Hang a robot's tool drive from its wrist. Datum: tilt axis y (right) crossing tool axis z (up), tool down; x rearward.

- Turning drum: 32 mm across, left face at y −17.5; four M2 screws pass on a 17 circle at 45°, 2.5 mm dowel at the top, radius 8.5. A 12 mm axle runs through.
- Fixed cheek: y −21. Its 2.5 mm pin, at radius 13 toward +x, reaches y −19 and must limit tilt just past −192 and +15°; positive tilt swings the tool rearward.
- A sensor there reads a 3×2 magnet at radius 13, 300° from +x through up.
- Gearmotor: face at z −60, 34 tall, 26 across, 12 mm pilot, three M2 on a 17 circle from +y.
- Tool sensor 3×10 at x 0, y −13, upright, from z −63.
- Cover: M2 at x 0, z −37 and −51.5.

Payload 1 kg at z −77; tilt torque 3 N m at peak. 200 a year.

The bracket is an L milled from 6061-T6: a 3 mm plate on the drum and a 3 mm foot that the gearmotor stands on. Milling both from one block keeps the tool axis square to the tilt axis.

Only 3.5 mm lie between drum and cheek, so the plate leaves a 0.5 mm gap. Rolled on its side with 1 kg, it bends at the drum's edge: 9.81 × 61 / (28 × 3² / 6) = 14 MPa. It sags almost 0.2 mm there, which I accept for a slim wrist.

The pin runs in a groove 3.3 mm wide and 2 mm deep, outside the countersunk screw heads. At 3 N m it presses the groove's end with 230 N over 2.5 × 1.5 mm, about 62 MPa.

The plate pilots on the axle. The foot has a 12.05 mm pilot hole and countersunk screws from below. Two 1.6 mm holes take a lacing cord for the leads; a 2.5 mm cable tie is too wide for them.

The part in FreeCAD (millimetres):

```python
"""Tool bracket. Hangs from the wrist hub; the tool drive stands on its foot."""

import math
import FreeCAD as App
import Part
from FreeCAD import Vector


def polar(r, angle, centre=(0, 0)):
    return (centre[0] + r * math.cos(math.radians(angle)), centre[1] + r * math.sin(math.radians(angle)))


def ring(count, d, start=0, centre=(0, 0)):
    return [polar(d / 2, start + 360 * k / count, centre) for k in range(count)]


RANGES = {"J5": (-192, 15)}
PITCH_OVERRUN = 1.5
THREADS = {2: {"clear": 2.4, "head": 4.5}}  # head: of the countersunk screw
EDGE = 0.4  # lead-in on seats, pilots and turned edges
PILOT_PLAY = 0.05
PIN_SLIP = 0.03
SMALL_DOWEL_D = 2.5
SMALL_STOP_D = 2.5
MAGNET_T = 2
BOND_HOLE = 3.1
PITCH_WAVE = {"flange": 32, "output_circle": 17}
TOOL_HEAD = {"pilot": 12, "circle": 17, "screws": 3}
TOOL_PLATE_Y, TOOL_PLATE_T, TOOL_PLATE_W = -20.5, 3, 28
AXLE_D = 12
WRIST_HUB_SCREWS = ring(4, PITCH_WAVE["output_circle"], 45)
WRIST_DOWEL = [polar(PITCH_WAVE["output_circle"] / 2, 90)]
PITCH_STOP_R, PITCH_STOP_PLAY, PITCH_MAGNET_AT = 13, 0.4, 300
TOOL_COVER_SCREWS, TIE_HOLES = [(0, -37), (0, -51.5)], [(8.7, -22.7), (-8.7, -22.7)]
TOOL_FACE_Z, TOOL_FOOT_T, TOOL_HOME = -60, 3, [(0, -13)]
WAYS = {"-y": Vector(0, -1, 0), "-z": Vector(0, 0, -1)}


def side(y, point):
    """A point given in x, z."""
    return Vector(point[0], y, point[1])


def arc(a, b, c):
    return Part.Arc(a, b, c).toShape()


def spots(way, points, at):
    """Places on a face that looks along way: each a point and the direction out of the face."""
    if way == "-y":
        return [(side(at, p), WAYS[way]) for p in points]
    return [(Vector(p[0], p[1], at), WAYS[way]) for p in points]


def spot(way, at, point=(0, 0)):
    return spots(way, [point], at)[0]


def drill(places, d, depth):
    return [Part.makeCylinder(d / 2, depth, p, out * -1) for p, out in places]


def cone(places, top, bottom):
    return [Part.makeCone(top / 2, bottom / 2, (top - bottom) / 2, p, out * -1) for p, out in places]


def countersink(places, size, depth):
    thread = THREADS[size]
    return drill(places, thread["clear"], depth) + cone(places, thread["head"], thread["clear"])


def seat(places, d, depth):
    """A bore that fits, with its lead-in."""
    return drill(places, d, depth) + cone(places, d + 2 * EDGE, d)


def arc_slot(y, r, start, sweep, width):
    end, middle = start + sweep, start + sweep / 2
    outer, inside = r + width / 2, r - width / 2
    return Part.Face(Part.Wire([
        arc(side(y, polar(outer, start)), side(y, polar(outer, middle)), side(y, polar(outer, end))),
        arc(side(y, polar(outer, end)), side(y, polar(width / 2, end + 90, polar(r, end))), side(y, polar(inside, end))),
        arc(side(y, polar(inside, end)), side(y, polar(inside, middle)), side(y, polar(inside, start))),
        arc(side(y, polar(inside, start)), side(y, polar(width / 2, start - 90, polar(r, start))), side(y, polar(outer, start))),
    ]))


PITCH_MAGNET = [polar(PITCH_STOP_R, PITCH_MAGNET_AT)]
TOOL_HEAD_SCREWS = ring(TOOL_HEAD["screws"], TOOL_HEAD["circle"], 90)

half, inner, sole = TOOL_PLATE_W / 2, TOOL_PLATE_Y + TOOL_PLATE_T, TOOL_FACE_Z - TOOL_FOOT_T

# plate: a disc with a tongue, its two inner corners rounded
disc_r, round_r = PITCH_WAVE["flange"] / 2, 6.5
round_x = half + round_r
round_z = -math.sqrt((disc_r + round_r) ** 2 - round_x ** 2)
touch = (round_x * disc_r / (disc_r + round_r), round_z * disc_r / (disc_r + round_r))
touch_angle = math.degrees(math.atan2(-round_z, -round_x))
bend = polar(round_r, (180 + touch_angle) / 2, (round_x, round_z))
low_left, low_right = side(inner, (-half, sole)), side(inner, (half, sole))
right, left = side(inner, (half, round_z)), side(inner, (-half, round_z))
disc_right, disc_left = side(inner, touch), side(inner, (-touch[0], touch[1]))
plan = Part.Face(Part.Wire([
    Part.makeLine(low_left, low_right),
    Part.makeLine(low_right, right),
    arc(right, side(inner, bend), disc_right),
    arc(disc_right, side(inner, (0, disc_r)), disc_left),
    arc(disc_left, side(inner, (-bend[0], bend[1])), left),
    Part.makeLine(left, low_left),
]))
plate = plan.extrude(Vector(0, -TOOL_PLATE_T, 0))

# foot
a, b = Vector(-half, 0, sole), Vector(-half, inner, sole)
c, d = Vector(half, inner, sole), Vector(half, 0, sole)
foot = Part.Face(Part.Wire([
    Part.makeLine(a, b),
    Part.makeLine(b, c),
    Part.makeLine(c, d),
    arc(d, Vector(0, half, sole), a),
])).extrude(Vector(0, 0, TOOL_FOOT_T))
bracket = plate.fuse(foot).removeSplitter()

# the stop pin's groove
low, high = RANGES["J5"]
beyond = PITCH_OVERRUN - math.degrees(PITCH_STOP_PLAY / PITCH_STOP_R)
groove = arc_slot(TOOL_PLATE_Y, PITCH_STOP_R, -high - beyond, high - low + 2 * beyond, SMALL_STOP_D + 2 * PITCH_STOP_PLAY)
cuts = [groove.extrude(Vector(0, 2, 0))]

cuts += seat([spot("-y", TOOL_PLATE_Y)], AXLE_D, TOOL_PLATE_T)
cuts += countersink(spots("-y", WRIST_HUB_SCREWS, TOOL_PLATE_Y), 2, TOOL_PLATE_T)
cuts += drill(spots("-y", WRIST_DOWEL, TOOL_PLATE_Y), SMALL_DOWEL_D + PIN_SLIP, TOOL_PLATE_T)
cuts += drill(spots("-y", PITCH_MAGNET, TOOL_PLATE_Y), BOND_HOLE, MAGNET_T)
cuts += drill(spots("-y", TIE_HOLES, TOOL_PLATE_Y), 1.6, TOOL_PLATE_T)
cuts += drill(spots("-y", TOOL_COVER_SCREWS, TOOL_PLATE_Y), 2, TOOL_PLATE_T)  # M2
cuts += drill([spot("-z", sole)], TOOL_HEAD["pilot"] + PILOT_PLAY, TOOL_FOOT_T)
cuts += countersink(spots("-z", TOOL_HEAD_SCREWS, sole), 2, TOOL_FOOT_T)
cuts += drill(spots("-z", TOOL_HOME, sole), BOND_HOLE, TOOL_FOOT_T)
for tool in cuts:
    bracket = bracket.cut(tool)

result = bracket.removeSplitter()
Part.show(result)
```
